Design the dark red badge on a pressure cooker's short grip. It hides the joint between grip and steel bracket, and it holds the thread for the grip's only screw.

- Datum: top of the steel tongue, at the screw's axis.
- The tongue is 15 mm wide, with a 4.5 mm hole. It lies in a slot of the grip, 15.7 mm wide, which ends 6.35 mm outward of the screw.
- The grip's top is 3 mm above the tongue. Its end slopes, from 3.5 mm inward of the screw at the top to 4.9 mm at the tongue's level. The bracket's bar begins 5.5 mm inward, level with the tongue.
- The screw is M4, from below; its tip stands 4 mm above the tongue.
- Load: the clamping force of a screw tightened by hand. Lifting doesn't load the badge.
- Steam, grease, washing up; 200,000 a year.

A coloured trim piece with a stepped underside is a natural injection moulding. PA6 is tough and stands steam and washing.

The badge is 22.5 × 19 mm, so it overlaps the slot by about 3 mm on each side. Its underside steps down 3 mm, to lie on both the grip and the bar.

A thread cut in nylon would wear, so an M4 insert, 4 mm long, is melted into a boss. The boss passes through the slot and stands on the steel tongue: the screw clamps against metal, not across the hollow badge. The 5 mm hole is 5 mm deep, which leaves room for the screw's tip and 1.5 mm of cover.

The rest is cored to a 2.3 mm face, to limit sink marks. The sides have 3° of draft, and a square groove 0.5 mm deep frames the face.

The part in OpenSCAD (millimetres):

```openscad
/*
Badge. Covers the tongue, and is the nut of the grip's screw.

The origin is the badge's middle, level with the tongue's top; +y points inward, and the screw's axis is at y = -0.5.
*/

$fn = 96;
eps = 0.01;

INSERT_D = 5;
INSERT_L = 4;
HELPER_Z = 158;
BAR_Y = [-133, -141.5];
HELPER_SCREW_Y = -147;
GRIP_Z = [144, 161];
BADGE_W = 22.5;
BADGE_L = 19;
BADGE_Y = -146.5;
BADGE_Z = 164.5;

height = BADGE_Z - HELPER_Z;

// A rectangle with rounded corners.
module rounded(width, length, radius) {
    offset(r = radius)
        square([width - 2 * radius, length - 2 * radius], center = true);
}

// A rounded rectangle that narrows upward by taper degrees, with a fillet around its top.
module tapered_block(width, length, radius, height, taper, fillet) {
    steps = 24;
    arc_z = height - fillet;
    arc_r = radius - arc_z * tan(taper) - fillet / cos(taper);
    profile = concat(
        [[0, 0], [radius, 0]],
        [for (i = [0 : steps])
            let (a = taper + (90 - taper) * i / steps)
            [arc_r + fillet * cos(a), arc_z + fillet * sin(a)]],
        [[0, height]]
    );
    hull()
        for (x = [-1, 1], y = [-1, 1])
            translate([x * (width / 2 - radius), y * (length / 2 - radius), 0])
                rotate_extrude()
                    polygon(profile);
}

// The bar and the grip that the badge lies on, and its cored hollow; z = 0 is the top of the bar.
module under_badge() {
    step = GRIP_Z[1] - HELPER_Z;
    edge = BAR_Y[1] - BADGE_Y;
    core_h = 5;
    flare = core_h * tan(1);
    screw_y = HELPER_SCREW_Y - BADGE_Y;

    difference() {
        union() {
            rotate([90, 0, 90])
                linear_extrude(60, center = true)
                    polygon([[-30, -1], [edge - 0.6, -1], [edge - 0.6, 0], [edge - 1.9, step], [-30, step]]);
            translate([0, 0, step + 1.2 - core_h])
                tapered_block(BADGE_W - 4 + 2 * flare, BADGE_L - 4 + 2 * flare, 1 + flare, core_h, 1, 0.5);
        }
        // boss for the insert
        translate([0, screw_y, -2])
            cylinder(h = step + 4, r1 = 4.4 - 2 * tan(1), r2 = 4.4 + (step + 2) * tan(1));
    }
    translate([0, screw_y, -1])
        cylinder(h = INSERT_L + 2, d = INSERT_D);
}

// square groove in the face
module groove() {
    translate([0, 0, height - 0.5])
        linear_extrude(0.5 + eps)
            difference() {
                rounded(BADGE_W - 6.5, BADGE_L - 5.5, 1);
                rounded(BADGE_W - 9.5, BADGE_L - 8.5, 0.5);
            }
}

difference() {
    tapered_block(BADGE_W, BADGE_L, 1.5, height, 3, 0.8);
    under_badge();
    groove();
}
```
